A video transmitter in a drone's belly gives off up to 9 W, and this piece takes the heat outside. Take the underside of the 1.5 mm bottom cover as z = 0, with the drone's centre as origin and y fore and aft.

The cover has a 33.5 x 31.5 mm window, corners 1.8 mm, turned 45 degrees. The transmitter's face lies at z = 1.3 on a 0.5 mm soft pad. Its four M2 screws come from below at (±18.03, 0) and (0, ±18.03), with heads 3.8 mm across and 2 mm high. Two more M2 screws come down through the cover at (0, ±25.5) and reach 2.5 mm below it.

The floor is at z = -4.5, and nothing may touch it. The transmitter weighs at most 36 g and pulls up to about 2 N in hard flight. We need 1,500 a year.

Heat has to cross the cover, so a seat rises 0.8 mm into the window and meets the pad. It is 33.1 x 31.1 mm, which leaves 0.2 mm all round. Milling from 6061 gives seat, base and fins in one piece with no joint in the heat path; it is then anodised.

The base is 1.2 mm thick and the fins 1.8 mm high, so the lowest face is at z = -3, 1.5 mm off the floor. Three fins a side, 1.1 mm thick with 2 mm gaps, run fore and aft along the flight air. They need that air. In still air the sink's 28 cm² or so sheds only about 0.03 W/K, so 9 W would take it well over 100 K above the room, enough to burn a hand and ruin the transmitter. Sink and transmitter together store about 40 J/K, so they warm by some 14 K a minute from cold. On the ground, run the transmitter at full power for two minutes at most, then switch it off until the sink is cold again. A desk fan along the fins shortens that wait but doesn't lift the limit: at 3 m/s the sink sheds about 0.09 W/K, so 9 W would still take it some 100 K above the room. Flight at 3 m/s cools no better: five minutes from cold take the sink some 50 K above the air. The two minutes hold only for a cold sink, so after a flight switch the transmitter off as soon as the drone has landed.

A 6.4 mm spine down the middle gives the two cover screws the full 3 mm for thread. Two transmitter screws also fall on the spine. Their heads would reach z = -5 and hit the floor, so they sit in 4.4 mm counterbores down to the base. All four heads then end at z = -3.2.

CAD program (CadQuery, mm):

```python
"""Heat sink. Under the cover, z = 0 on its underside."""

import math
import cadquery as cq

M2 = 2
M2_CLEAR = 2.2
HEAD_SEAT_D = 4.4
STACK = 25.5 / math.sqrt(2)  # the 25.5 mm board pattern, turned by 45 degrees
STACK_HOLES = [(STACK, 0), (0, STACK), (-STACK, 0), (0, -STACK)]
VIDEO_BAY = (33.5, 31.5)  # takes a 32.5 x 30.5 x 14.5 transmitter
SINK_X, SINK_Y, SINK_T, SINK_SEAT_H, SINK_SCREW_Y, SPINE_W = 24, 28.6, 1.2, 0.8, 25.5, 6.4
FIN_H, FIN_T, FIN_GAP, FINS = 1.8, 1.1, 2, 4

SINK_HOLES = [(0, SINK_SCREW_Y), (0, -SINK_SCREW_Y)]


def video_bay(height, grow=0.0):
    return (
        cq.Workplane("XY")
        .rect(VIDEO_BAY[0] + 2 * grow, VIDEO_BAY[1] + 2 * grow)
        .extrude(height)
        .edges("|Z")
        .fillet(1.8 + grow)
        .rotate((0, 0, 0), (0, 0, 1), 45)
    )


FIN_X = [SPINE_W / 2 + FIN_GAP / 2 + k * (FIN_GAP + FIN_T) for k in range(FINS)]  # the middles of the gaps
SPINE_HOLES = STACK_HOLES[1::2]


def sink_sketch():
    half = [(SPINE_W / 2, -SINK_Y), (SINK_X, -3), (SINK_X, 3), (SPINE_W / 2, SINK_Y)]
    points = half + [(-x, y) for x, y in half[::-1]]
    return (
        cq.Sketch()
        .polygon(points + points[:1])
        .vertices(">Y or <Y")
        .fillet(1.5)
        .reset()
        .vertices(">X or <X")
        .fillet(2)
        .reset()
    )


top = cq.Workplane("XY", origin=(0, 0, SINK_SEAT_H))
fin_roots = cq.Workplane("XY", origin=(0, 0, -SINK_T))

sink = (
    cq.Workplane("XY")
    .placeSketch(sink_sketch())
    .extrude(-(SINK_T + FIN_H))
    .union(video_bay(SINK_SEAT_H, -0.2))
)
sink = (
    sink.copyWorkplane(fin_roots)
    .pushPoints([(s * x, 0) for x in FIN_X[:-1] for s in (1, -1)])
    .rect(FIN_GAP, 2 * SINK_Y)
    .cutBlind(-FIN_H)
)
sink = (
    sink.copyWorkplane(fin_roots)
    .pushPoints([(s * (FIN_X[-1] - FIN_GAP / 2 + SINK_X / 2), 0) for s in (1, -1)])
    .rect(SINK_X, 2 * SINK_Y)
    .cutBlind(-FIN_H)
)
sink = sink.copyWorkplane(top).pushPoints(SINK_HOLES).hole(M2)
sink = sink.copyWorkplane(top).pushPoints(STACK_HOLES).hole(M2_CLEAR)  # the video unit's 25.5 mm pattern
sink = (
    sink.copyWorkplane(fin_roots)
    .pushPoints(SPINE_HOLES)  # its screws' heads stay clear of the ground
    .circle(HEAD_SEAT_D / 2)
    .cutBlind(-FIN_H)
)

result = sink
```
